- Service cover in the floor of a benchtop spin coater. With it off, the vacuum collar and its side fittings can be lowered out of the machine.
- Datum: the collar's vertical axis, x across, y along the machine.
- It fills an opening of 115 x 79 mm, corners R8.5, in a floor sheet 1.5 mm thick, and must lie flush with its underside.
- Above it lies the chassis, with M4 threads at (±50,±30) and a window of 100 x 68 mm, corners R25, both centred on the axis.
- The collar, 62 mm across, ends level with the floor. A screw-in cup of the same diameter stands 5 mm out below and is removed by hand with the hatch in place.
- The case has no fan: its cooling air enters here. Fingers must stay out.
- The machine runs on mains and the cover can be touched, so its four screws must earth it to the chassis, which is bonded to the cord's earth.
- Solvent splashes, 10 to 35 °C; no load but its own weight.
- Yearly need: 300.

A flat plate is enough, because the chassis backs it all round the window: by 7 mm at the ends and 5 mm along the sides. It is 1.5 mm steel, as thick as the floor it must lie flush with, laser-cut and powder coated against rust. At 114 x 78 mm it has 0.5 mm of play all round.

The middle hole is 64 mm, so collar and cup pass with 1 mm to spare and the cup unscrews without taking the hatch off. Four 4.5 mm holes take the M4 screws. Under each head goes a toothed lock washer, which bites through the powder coat and so earths the hatch to the chassis; plain washers won't do.

Air enters by three slots on each side of the hole. They are 3 mm wide, too narrow for a finger, and together open about 820 mm². Their lengths fall from 56 to 48 and 34 mm toward the ends, because the chassis window above has corners of R25 and slots of equal length would end under solid plate. Webs of 2.5 mm remain between the slots.

The model, in build123d:

```python
"""Hatch. Origin: the middle of its underside. With it off, the vacuum collar and its fittings come out."""

from build123d import *

AXIS_Y = 181  # the collar's axis, from the front of the case
STEEL_T = 1.5  # as thick as the floor
HATCH_W = 114
HATCH_L = 78
HATCH_R = 8
HATCH_HOLE, HATCH_SCREWS = 64, [(x, AXIS_Y + y) for x in (-50, 50) for y in (-30, 30)]  # the hole passes collar and cup
VENT_W, VENT_X, VENT_PITCH, VENT_LENGTHS = 3, 36, 5.5, (56, 48, 34)  # slots in the hatch, to both sides of the hole
CLEAR = {2: 2.4, 3: 3.4, 4: 4.5, 5: 5.5}  # ISO 273 clearance holes


def hatch_outline(gap=0):
    with BuildSketch() as outline:
        RectangleRounded(HATCH_W + 2 * gap, HATCH_L + 2 * gap, HATCH_R + gap)
    return outline.sketch


with BuildPart() as hatch:
    with BuildSketch():
        add(hatch_outline())
        for k, length in enumerate(VENT_LENGTHS):
            with GridLocations(2 * (VENT_X + k * VENT_PITCH), 0, 2, 1):
                SlotOverall(length, VENT_W, rotation=90, mode=Mode.SUBTRACT)
    extrude(amount=STEEL_T)
    Hole(HATCH_HOLE / 2)
    with Locations(*[(x, y - AXIS_Y) for x, y in HATCH_SCREWS]):
        Hole(CLEAR[4] / 2)

result = hatch.part
```
